- It carries a cord pulley beside the head of a robot's mast.
- Datum: the pulley's axis.
- Behind: two 6 mm round spacers with M3 threads, 27 mm above and 27 mm below the axis. They hold the part 44 mm off the mast.
- In front: a 40 mm pulley on an M4 screw, with its middle 9.2 mm from the spacers' ends.
- Also in front: a round cord keeper, 12 mm across, on the upper M3 screw.
- The cord runs over the pulley with up to 50 N, which presses it down with up to 99 N.
- The mast is slender, so weight at its head is unwelcome.
- Indoor use, two a year.

Three screws in a line call for nothing more than a narrow strip. I cut it by laser from 3 mm 5052-H32, 12 mm wide and 66 mm long, with round ends. The width equals the keeper's diameter, so the keeper is fully seated and nothing sticks out beside it.

The pulley stands in front of the strip and tries to tilt it. Its 99 N act 7.7 mm from the strip's mid-plane, a moment of 0.76 N m, and half of that goes each way. Beside the 4.5 mm centre hole, 7.5 × 3 mm of metal remains, with a section modulus of 11.3 mm³. The stress there is about 34 MPa.

The end holes are 3.4 mm. At 27 mm from the axis, the lower screw's head stays 4 mm clear of the pulley's rim. The strip is symmetrical, so it fits either mast and either way up.

The model, in build123d:

```python
"""Pulley plate."""

from build123d import *

SIDES = (-1, 1)
CLEAR = {2: 2.4, 3: 3.4, 4: 4.5, 6: 6.6}  # clearance holes by thread
PLATE = 3
PULLEY_SPREAD = 27


def holes(d, *points):
    """Round holes in the sketch at hand."""
    with Locations(*points):
        Circle(d / 2, mode=Mode.SUBTRACT)


with BuildPart() as plate:
    with BuildSketch():
        SlotCenterToCenter(2 * PULLEY_SPREAD, 12, rotation=90)
        holes(CLEAR[4], (0, 0))
        holes(CLEAR[3], *[(0, s * PULLEY_SPREAD) for s in SIDES])
    extrude(amount=PLATE)

result = plate.part
```
